Please design the turning shell of a 32 mm drone motor. Heights are from the motor's mounting face.

It carries twelve magnets, 5 mm wide and 1 mm thick, on a 29.76 mm outside circle from 7.8 to 16.8 mm. A plastic ring above them reaches 18.3 mm. Each magnet sends about 40 microweber into the shell, half each way to its neighbours. The hub enters with a 7.98 mm spigot; its collar, 12 mm across with two flats 10 mm apart, has its underside at 19.9 mm and passes on 0.442 N m. Inside stand the coils, up to 12.6 mm radius and 18.45 mm high, and a fixed 12 mm tube ending at 16.5 mm. A push can lower the rotor: it must land on that tube after 0.5 mm, before anything else touches. Cooling air has to pass through, and balancing putty needs room. The shroud clears 36 mm. Speed reaches 14,000 rpm; we build 3,000 a year.

Steel is needed to carry the flux, and one piece keeps magnets and hub bore concentric. So the bell is turned from 11SMnPb30 bar, then milled for windows and recess, and painted against rust.

The wall is 1.1 mm thick and 11.5 mm long: 20 microweber through it makes 1.6 T. At 0.9 mm it would be 1.9 T and saturate. The outside is 32 mm, the bore 29.8 mm, which leaves 0.02 mm for glue behind each magnet. At speed the magnets press outward against the steel, so the glue isn't pulled.

A lip at 18.3 mm stops the plastic ring and gives the putty its place. Five spokes, 1.3 mm thick, leave large windows for air and clear the coils by 0.75 mm. They are unevenly spaced. The centre boss ends at 17 mm, so it meets the tube first. A recess 0.6 mm deep, with two flats, takes the collar and its torque.

The model, in OpenSCAD:

```openscad
// Rotor bell.

$fn = 96;
eps = 0.01;

LEAD_IN = 0.3;
EDGE = 0.2;
SPOKES = [0, 62, 150, 210, 298];  // unevenly spaced
BELL_D = 32;
BELL_WALL = 1.1;  // the wall carries the magnets' flux from pole to pole
BELL_Z = 7.5;
RIM_Z = 19;
BELL_TOP_Z = 20.5;
RIM_BORE = 27.8;
RIM_T = 0.7;
SPOKE_T = 1.3;
SPOKE_TIP_W = 2.5;
SPOKE_ROOT_W = 3.3;
WINDOW_BORE = 13.4;
WINDOW_R = 3.1;
BELL_BOSS_D = 11.6;
BELL_BOSS_Z = 17;  // a push on the rotor lands it on the tube's end, before anything else touches
BELL_PAD_D = 13.2;
BELL_PAD_Z = 18.4;  // backs the recess
SPIGOT_D = 8;
RECESS_DEPTH = 0.6;
RECESS_PLAY = 0.1;
RECESS_R = 1.6;  // takes the hub's collar, and drives it by its flats
BELL_BORE = BELL_D - 2 * BELL_WALL;
LIP_Z = RIM_Z - RIM_T;
FLOOR_Z = BELL_TOP_Z - SPOKE_T;
COLLAR_D = 12;
COLLAR_FLATS = 10;
COLLAR_Z = BELL_TOP_Z - RECESS_DEPTH;
FLATS_ANGLE = 120;

// The outline with every inside corner rounded as a cutter leaves it.
module inside_corners(radius) {
    offset(r = -radius) offset(delta = radius) children();
}

// The bell's face: a hub and five tapered spokes, drawn on past the rim.
module spider_outline() {
    reach = BELL_D / 2 + 2 * WINDOW_R;
    end_w = SPOKE_ROOT_W + (SPOKE_TIP_W - SPOKE_ROOT_W) * reach / (BELL_D / 2);
    inside_corners(WINDOW_R) {
        circle(d = WINDOW_BORE);
        for (angle = SPOKES)
            rotate(angle)
                polygon([[0, -SPOKE_ROOT_W / 2], [reach, -end_w / 2], [reach, end_w / 2], [0, SPOKE_ROOT_W / 2]]);
    }
}

// Takes the hub's collar with its two flats.
module recess_outline() {
    offset(r = RECESS_R) offset(delta = -RECESS_R)
        intersection() {
            circle(COLLAR_D / 2 + RECESS_PLAY);
            rotate(FLATS_ANGLE)
                square([COLLAR_FLATS + 2 * RECESS_PLAY, BELL_D], center = true);
        }
}

// Half section (radius, height) of the turned cup.
module cup_section() {
    outside = BELL_D / 2;
    bore = BELL_BORE / 2;
    hole = SPIGOT_D / 2;
    boss = BELL_BOSS_D / 2;
    pad = BELL_PAD_D / 2;
    polygon([
        [bore + EDGE, BELL_Z],
        [outside - EDGE, BELL_Z],
        [outside, BELL_Z + EDGE],
        [outside, BELL_TOP_Z - EDGE],
        [outside - EDGE, BELL_TOP_Z],
        [hole + LEAD_IN, BELL_TOP_Z],
        [hole + LEAD_IN, COLLAR_Z],
        [hole, COLLAR_Z - LEAD_IN],
        [hole, BELL_BOSS_Z],
        [boss, BELL_BOSS_Z],
        [boss, BELL_PAD_Z],
        [pad, BELL_PAD_Z],
        [pad, FLOOR_Z],
        [RIM_BORE / 2, FLOOR_Z],
        [RIM_BORE / 2, LIP_Z],
        [bore, LIP_Z],
        [bore, BELL_Z + EDGE]
    ]);
}

module bell() {
    difference() {
        rotate_extrude() cup_section();

        // windows between the spokes
        translate([0, 0, RIM_Z])
            linear_extrude(BELL_TOP_Z - RIM_Z + eps)
                difference() {
                    circle(BELL_D / 2 + 1);
                    spider_outline();
                }

        // recess for the hub's collar
        translate([0, 0, COLLAR_Z])
            linear_extrude(RECESS_DEPTH + eps)
                recess_outline();
    }
}

bell();
```
